A cabinet door of about 2 kg turns on a pin at its lower corner. The pin is an M6 screw put in from below, through the hollow sill, into a nut pressed into the door. This part lets the screw be tight while the door swings. Heights are from the sill's underside.

- Sill: 40 mm high tube with 8.2 mm holes in line through both walls, powder coated.
- The nut's lower end is at 41.9 mm, inside an 8.7 mm hole in the door.
- A 1.6 mm nylon washer with an 8.4 mm hole carries the door's weight on the sill.
- The screw's head is wider than the sill's hole and must not rub on it.
- Swing about 130°, by hand, never oiled.
- 400 a year.

Tightened directly, the screw would pinch the sill and lock the door. A spacer between its head and the nut takes the clamping force, and screw, spacer and door then turn as one in the sill's two holes.

Its length settles the fit. The nut's end lies 41.9 mm above the sill's underside. I make the sleeve 42.8 mm long, so the head stays 0.9 mm clear below. The outside is 8 mm, which needs coated holes of at least 8.2 mm, and the 6.2 mm bore passes the M6 screw. That leaves a 0.9 mm wall.

The powder coat decides the drill. At 0.06 to 0.1 mm a side it would narrow holes drilled 8.2 mm to between 8.0 and 8.08 mm, and the sleeve could bind. So I ask the sill's designer to drill them 8.4 mm before coating, which leaves 8.2 to 8.28 mm. Until the sill is changed, the sleeve may bind.

The wall also limits the screw. Its section is 20 mm², and the usual 10 N m on an M6 screw pulls about 8.3 kN: 415 MPa, where drawn brass yields near 300. So the screw is tightened to 3 N m, which pulls 2.5 kN and gives 125 MPa, and thread locker keeps it from working loose.

Brass runs dry against coated steel without rusting or seizing. Drawn 8 mm rod already has the outside diameter, so the lathe only drills the bore and parts it off to length, and tumbling takes off the burrs.

The part in build123d (millimetres):

```python
"""Pivot sleeve. It stands on z = 0, its lower end, which is 0.9 mm below the sill's underside."""

from build123d import *

X, Y, Z = (1, 0, 0), (0, 1, 0), (0, 0, 1)
ORIGIN = (0, 0, 0)
CUT = Mode.SUBTRACT
CLINCH_SHANK = 0.9
TUBE = 40
DOOR_T = 1.2
WASHER_T = 1.6
PIVOT_SLEEVE_D = 8
PIVOT_SLEEVE_BORE = 6.2
PIVOT_PLAY = 0.9


def frame(at=ORIGIN, z=Z, x=None):
    return Plane(at, x_dir=x or (Y if abs(z[0]) > 0.9 else X), z_dir=z)


def rod(d, length, at=ORIGIN, along=Z, mode=Mode.ADD):
    with Locations(frame(at, along)):
        Cylinder(d / 2, length, align=(Align.CENTER, Align.CENTER, Align.MIN), mode=mode)


PIVOT_SLEEVE_L = PIVOT_PLAY + TUBE + WASHER_T + DOOR_T - CLINCH_SHANK

with BuildPart() as part:
    rod(PIVOT_SLEEVE_D, PIVOT_SLEEVE_L)
    rod(PIVOT_SLEEVE_BORE, PIVOT_SLEEVE_L, mode=CUT)

result = part.part
```
